One hub is to serve all three wheels of a rolling toy, 90,000 a year.

**Axles.** The nose wheel sits on a plain 3.8 mm steel rod. The two driven wheels sit on axle ends of 3.75 mm whose straight knurls rise to 3.8 mm. A child of eight pushes the wheels on and pulls them off by hand, many times, so 30 to 40 N is about right. There are no collars or screws.

**Tyre.** It is soft, 14.6 mm wide and 35.8 mm in outer diameter. Its bore widens from 26.6 to 26.9 mm, then steps out to 28.5 mm for the last 1 mm, and it should sit stretched by about 0.6 mm on the diameter. It goes on from the narrow side and must not creep off the other.

**Load.** The toy weighs 3.2 N. A driven wheel passes on up to 0.03 N m before its tyre slips.

Grip by hand force, again and again, is the hard part. A full press fit would change too much with the mould and the rod. So the bore is 3.9 mm, free on the rod, and only three ribs grip, each 0.5 mm wide and 2.5 mm long on a 3.6 mm circle. PP is tough enough to give there. At 35 N of grip, friction alone holds 35 N × 1.9 mm = 0.066 N m, twice the need; the push force itself is an estimate to be tested.

The rim's seat starts at 27.2 mm in diameter and widens with its 0.6 degree draft, as the tyre does. A flange of 28.4 mm stops the tyre on the wide side.

Five spokes, 2.8 mm wide, join the rim to a 6.6 mm boss. Grooves along their backs and a blind hole behind each outer end thin the thick places, which would otherwise sink in moulding. Behind the spokes the rim is 1.2 to 1.4 mm thick.

The model, in CadQuery:

```python
"""Wheel hub. The dished face looks to +z."""

from math import asin, cos, pi, radians, sin, tan
import cadquery as cq

WHEEL_WIDTH = 15
RIM_BORE_R, RIM_SEAT_R, FLANGE_R, FLANGE_L = 12.3, 13.6, 14.2, 1.2
BOSS_R, BOSS_Z = 3.3, (-4, 2.9)
HUB_BORE = 3.9
LANDS, LAND_D, LAND_WIDTH, LAND_END = 3, 3.6, 0.5, -1  # only these crush ribs in the bore grip a rod, so a wheel goes on and off at 30 to 40 N
SPOKES, SPOKE_WIDTH, SPOKE_BACK_Z = 5, 2.8, -1.5
CORING_R, CORING_D, CORING_DEPTH = 11.1, 2, 4.4  # behind each spoke's outer end
GROOVE_R, GROOVE_WIDTH, GROOVE_DEPTH = 4.6, 1.1, 1.2  # along the back of each spoke
DRAFT = 1
RIB_DRAFT = 0.6


def seat_r(z):
    """The rim's drafted seat for the tyre."""
    return RIM_SEAT_R + (z + WHEEL_WIDTH / 2) * tan(radians(RIB_DRAFT))


face, slope = WHEEL_WIDTH / 2, tan(radians(DRAFT))
bore, shoulder, back = HUB_BORE / 2, WHEEL_WIDTH / 2 - FLANGE_L, SPOKE_BACK_Z

part = (
    cq.Workplane("XZ")
    .polyline([
        (BOSS_R, 1.2), (BOSS_R - 0.2, BOSS_Z[1]), (bore + 0.3, BOSS_Z[1]), (bore, BOSS_Z[1] - 0.5), (bore, BOSS_Z[0] + 0.5),
        (bore + 0.3, BOSS_Z[0]), (BOSS_R - 0.1, BOSS_Z[0]), (BOSS_R, back), (RIM_BORE_R, back), (RIM_BORE_R + (face + back) * slope, -face),
        (RIM_SEAT_R - 0.2, -face), (seat_r(0.4 - face), 0.4 - face), (seat_r(shoulder), shoulder), (FLANGE_R, shoulder), (FLANGE_R - 0.03, face - 0.6),
    ])
    .threePointArc((13.3, face), (RIM_BORE_R + 0.2, face - 0.6))
    .threePointArc((8.4, 3), (BOSS_R, 1.2))
    .close()
    .revolve(360, (0, 0), (0, 1))
)

# the window between two spokes, a sector with rounded corners
window_r = RIM_BORE_R - 0.4
apex = SPOKE_WIDTH / 2 / sin(pi / SPOKES)
corner = pi / SPOKES - asin(SPOKE_WIDTH / 2 / window_r)
x, y = window_r * cos(corner), window_r * sin(corner)
outline = cq.Workplane("XY").moveTo(apex, 0).lineTo(x, -y).threePointArc((window_r, 0), (x, y)).close().val()
sector = cq.Sketch().face(outline).vertices(">X").fillet(2.8).reset().vertices("<X").fillet(1.9).reset()

back_plane = cq.Plane(origin=(0, 0, back))
window = cq.Workplane(back_plane).placeSketch(sector).extrude(face - back, taper=-2 * DRAFT)
coring = cq.Workplane(back_plane).center(-CORING_R, 0).circle(CORING_D / 2).extrude(CORING_DEPTH, taper=DRAFT)
groove = (
    cq.Workplane(back_plane)
    .center(-(CORING_R + GROOVE_R) / 2, 0)
    .rect(CORING_R - GROOVE_R, GROOVE_WIDTH)
    .extrude(GROOVE_DEPTH, taper=DRAFT)
)
for tool in (window, coring, groove):
    for i in range(SPOKES):
        part = part.cut(tool.rotate((0, 0, 0), (0, 0, 1), i * 360 / SPOKES))

# the lands
land_length = LAND_END - (BOSS_Z[0] + 0.5)
land_plane = cq.Plane(origin=(0, 0, LAND_END))
ribs = cq.Workplane(land_plane).polarArray(bore, 0, 360, LANDS).rect(1, LAND_WIDTH).extrude(-land_length)
lands = cq.Workplane(land_plane).circle(bore).circle(LAND_D / 2).extrude(-land_length).intersect(ribs)

result = part.union(lands)
```
